Mechanical fingers sit side by side on a shaft above a piano. Each needs a bearing that also keeps it in its lane.

- Shaft: 6 mm, ground stainless steel.
- Finger: aluminium, 3 mm thick, with a reamed 10 mm hole. It sits in the middle of its room on the shaft.
- Room along the shaft: 11.75 mm for each finger; next to it are the neighbours' bearings and, after seven fingers at most, a hanger that carries the shaft, 11.6 mm long in a room of its own.
- Motion: 10° to and fro, up to 8 times a second, for hours a day.
- Load: up to 35 N across the shaft.
- Near an audience: no rattle, and no oil that could drip on the keys.
- The finger must not tilt or work loose, and it is fitted by hand at a bench.
- 590 a year.

A 3 mm finger directly on the shaft would tilt and wear. I give it a bearing as long as its lane allows: 11.6 mm, which leaves 0.15 mm to the next one. Between two hangers the bushes then space the row by themselves, with at most 8 × 0.15 = 1.2 mm of play in all.

Acetal needs no oil on ground steel and is quiet. The pressure is low: 35 N on 6 × 11.6 mm is 0.5 MPa. At 590 a year turning from rod is cheaper than a mould. The bore is 6.1 mm, chamfered at one end.

A flange of 13 mm diameter takes up one side and squares the finger. The seat is 0.04 mm over the 10 mm hole, a light press. Behind the finger a small barb, 0.14 mm higher, snaps out and holds it. From there the end tapers down, so the bush starts in the hole by hand. Flange and barb are placed so that the finger sits in the bush's middle.

CAD program (CadQuery, mm):

```python
"""Finger bush."""

import cadquery as cq

SLIP = 0.1
PIVOT_D = 6
FINGER_T = 3
BUSH_D = 10
BUSH_L = 11.6
BUSH_SEAT = 3.15

offset = 0

r, bore, end = BUSH_D / 2 + 0.02, PIVOT_D + SLIP, BUSH_L / 2
flange = -offset - FINGER_T / 2
barb = flange + BUSH_SEAT

result = (
    cq.Workplane("XZ")
    .polyline([(0, -end), (6.5, -end), (6.5, flange), (r, flange), (r, barb), (r + 0.14, barb), (r + 0.14, barb + 0.5), (r - 0.4, end), (0, end)])
    .close()
    .revolve(360, (0, 0, 0), (0, 1, 0))
    .faces(">Z")
    .workplane(origin=(0, 0, end))
    .cskHole(bore, bore + 0.8, 90)
)
```
